The palm presses on this coloured piece, which fills the dish of a bag sealer's hand pad and hides two screw heads for good. The dish's opening is an oval, 64.2 x 22.2 mm with fully round ends, and has a ledge about 1 mm wide, 2 mm below its rim. Taking the ledge as datum, the pad's floor lies from 10 to 12 mm below, with four windows of 6.6 x 2.4 mm centred 17 mm along and 5.8 mm across from the middle, and the arm closes the space at 15 mm. The screw heads, 6.6 mm across, sit on the floor 14 mm to either side of the middle. A hard press is 60 N, and 50,000 inserts are needed a year.

No fastener may show and the piece never comes off again, so it snaps in. It is injection moulded in coloured ABS, with two slides to free the hooks.

The plate is 2 mm thick and rises another 0.8 mm in the middle, which suits the palm and stiffens it. It rests on the ledge all round: 60 N on roughly 150 mm² is 0.4 MPa. The hooks carry none of this force.

Four hooks, 6 mm wide and 1.4 mm thick, reach down through the windows, and their catches stand out 0.7 mm past the windows' edges. Their free length of about 12 mm keeps the strain low as they snap in: 1.5 x 1.4 x 0.7/12² is about 1%. A small slope at the root of each catch wedges against the window's edge and takes up the play. If it only touched the edge, it would press without force, and hooks moulded 0.1 mm too long would let the insert rattle. So the slope starts 0.3 mm above the floor's underside and runs at 45° to the catch: the hook stays bent by 0.2 mm, a steady strain of only 0.3%, and takes up as much play, with 0.5 mm of the catch still under the floor. The hooks end 0.4 mm above the arm and pass about 2 mm clear of the screw heads.

CAD program (CadQuery, mm):

```python
"""Pad insert. Z points up from the top of the arm, so the ledge lies at z = 15."""

import math

import cadquery as cq

PAD_STRAIGHT = 42
PAD_TOP = 17
INSERT_R, INSERT_T, INSERT_CROWN = 11, 2, 0.8
PAD_FLOOR = 3
HOOK_PITCH, HOOK_W, HOOK_T, HOOK_Y, HOOK_BARB = 34, 6, 1.4, 5.5, 0.7
HOOK_TAPER = 1  # degrees per side
HOOK_BEND = 0.2  # the window's edge keeps the seated hook bent by this much


ledge, back, barb = PAD_TOP - INSERT_T, HOOK_Y + HOOK_T, HOOK_Y + HOOK_T + 0.1 + HOOK_BARB

# the crown is level at the middle and falls to the rim
rim = INSERT_R - 0.1
crown_radius = (rim**2 + INSERT_CROWN**2) / (2 * INSERT_CROWN)
half_angle = math.atan(INSERT_CROWN / rim)
crown_mid = (
    crown_radius * math.sin(half_angle),
    PAD_TOP + INSERT_CROWN - crown_radius * (1 - math.cos(half_angle)),
)


def section(x):
    """The half section (radius, z) of the insert, drawn at x."""
    return (
        cq.Workplane("YZ", origin=(x, 0, 0))
        .moveTo(0, PAD_TOP + INSERT_CROWN)
        .threePointArc(crown_mid, (rim, PAD_TOP))
        .lineTo(INSERT_R, ledge)
        .lineTo(0, ledge)
        .close()
    )


# the pad's straight middle and round ends
half = section(0).extrude(PAD_STRAIGHT / 2, both=True).union(
    section(-PAD_STRAIGHT / 2).revolve(180, (0, 0, 0), (0, 1, 0))
)
oval = half.union(half.rotate((0, 0, 0), (0, 0, 1), 180))

# snap hooks; the slope at the root of each catch wedges against the window's edge and takes up the play
tip_w = HOOK_W - 2 * ledge * math.tan(math.radians(HOOK_TAPER))
taper = (
    cq.Workplane("XZ")
    .polyline([(-tip_w / 2, 0), (tip_w / 2, 0), (HOOK_W / 2, ledge), (-HOOK_W / 2, ledge)])
    .close()
    .extrude(INSERT_R, both=True)
)
hooks = (
    cq.Workplane("YZ")
    .polyline([(HOOK_Y - 0.1, ledge), (HOOK_Y + 0.1, 0.4), (back - 0.3, 0.4), (barb, PAD_FLOOR - 0.5), (barb, PAD_FLOOR - 0.15),
               (back + 0.25 + HOOK_BEND, PAD_FLOOR - 0.15), (back, PAD_FLOOR + 0.1 + HOOK_BEND), (back, ledge)])
    .close()
    .extrude(HOOK_W, both=True)
    .intersect(taper)
    .mirror("XZ", union=True)
)

insert = (
    oval
    .union(hooks.translate((-HOOK_PITCH / 2, 0, 0)))
    .union(hooks.translate((HOOK_PITCH / 2, 0, 0)))
)

result = insert
```
